Top fitting for the antenna mast of a survey drone. Datum: the mast's axis at the fitting's top face, z up, y to the nose.

What it joins:
- Mast: 12 mm tube, 1 mm wall, ending at z = -8, bonded.
- Ground plate: 64 mm square, lying on z = 0, with a 40 g antenna on it. Two M3 screws at x = ±13 come from below, through fitting and plate into the antenna; a driver needs a straight way to them.
- Compass: 22 x 15 x 6 mm, centred at y = -17 under the plate, square to the airframe and taped in. Its 2 mm lead goes into the mast.
- Antenna lead: 1.6 mm, comes in from the +y side and down the mast. It must not chafe on the tube's end.

No magnetic material near the compass. Rain left from transport must drain. 25 a year.

The compass rules out steel, and the pocket, neck and lead ways in one small piece suit sintered PA12.

A neck of 16 mm outside diameter takes the mast 16 mm deep, with 0.2 mm all round for glue. A flange of 36 x 18 mm, 3 mm thick, carries the plate and the two screws.

The compass lies in a pocket 6.5 mm deep, so the plate covers it without pressing on it. The pocket's straight sides set it square, with 0.2 mm of room each side. Its wall stays nearly 4 mm from the screw heads, which leaves the driver its way. The compass can be pushed out through a 3 mm hole in the floor. This hole alone wouldn't drain the pocket: the compass, taped down over it, closes it, and water more than 1 mm deep would run through the lead's channel into the mast. So both rear corners of the pocket have a notch through the walls, 3 mm high, level with the floor and reaching 3 mm along each wall. A slot in the middle of a wall could be closed by the compass's side; with 0.4 mm of play across, the compass can't close both corners.

A channel leads the compass's wire straight into the bore. The antenna's lead enters by a 7 mm window on the other side. Its sill stands 2 mm above the tube's end, so the lead bends over nylon and not over a sawn edge.

The model, in CadQuery:

```python
"""Mast head. Its top face is z = 0. A pocket holds the compass square to the airframe, and the ground plate covers it."""

import cadquery as cq

WALL = 1.5
PUSH_D = 3
NOTCH = 3  # height of the pocket's outlets, and their reach along each wall
GLUE = 0.4
MAST_D = 12
MAST_WALL = 1
MAST_TOP = 149
BUS_D = 2
GROUND_Z = 157
GROUND_SCREWS, HEAD_T, HEAD_SILL = [(x, 0) for x in (-13, 13)], 3, 2
COMPASS, COMPASS_Y, COMPASS_SEAT, COMPASS_LEAD_X = (22, 15, 6), -17, 6.5, 2  # in the mast's head, under the ground plate
M3_CLEAR = 3.4


def slab(y0, y1, z0, z1, width, x):
    return cq.Workplane("XY").box(width, y1 - y0, z1 - z0, centered=False).translate((x - width / 2, y0, z0))


LEAD_IN = 0.5

seat = MAST_TOP - GROUND_Z
width, length = COMPASS[0] + GLUE, COMPASS[1] + GLUE
rear = COMPASS_Y - length / 2

housing = (
    slab(rear - WALL, rear + length + 2 * WALL, -COMPASS_SEAT - WALL, 0, width + 2 * WALL, 0)
    .edges("|Z")
    .fillet(2.5)
)
pocket = slab(rear, rear + length, -COMPASS_SEAT, 0, width, 0).edges("|Z").fillet(1)

head = (
    cq.Workplane("XY")
    .slot2D(36, 18)
    .extrude(-HEAD_T)
    .union(cq.Workplane("XY").circle(MAST_D / 2 + 2).extrude(seat - 16))
    .union(housing)
    .cut(pocket)
)
rim = cq.selectors.BoxSelector(
    (-width / 2 - 0.3, rear - 0.3, -0.1), (width / 2 + 0.3, rear + length + 0.3, 0.1)
)
head = head.edges(rim).chamfer(LEAD_IN)

for x in (-width / 2, width / 2):
    # the pocket drains at both rear corners, of which the compass can't close more than one
    head = head.cut(slab(rear - NOTCH, rear + NOTCH, -COMPASS_SEAT, NOTCH - COMPASS_SEAT, 2 * NOTCH, x))
head = head.cut(slab(COMPASS_Y, 0, -COMPASS_SEAT + 1, 1, BUS_D + 1, COMPASS_LEAD_X))  # the way of its lead into the mast

head = (
    head.copyWorkplane(cq.Workplane("XY"))
    .pushPoints([(0, COMPASS_Y)])  # the compass is pushed out by this hole, and closes it while in place
    .hole(PUSH_D)
    .faces("<Z")
    .workplane(origin=(0, 0, 0))
    .cskHole(MAST_D + GLUE, MAST_D + 1.4, 90, 16)
    .copyWorkplane(cq.Workplane("XY"))
    .hole(MAST_D - 2 * MAST_WALL)
    .cut(slab(0, 12, seat + HEAD_SILL, -HEAD_T + 1, 7, -1))  # the antenna lead's window, over a sill that covers the mast's end
    .copyWorkplane(cq.Workplane("XY"))
    .pushPoints(GROUND_SCREWS)
    .hole(M3_CLEAR)
)

result = head
```
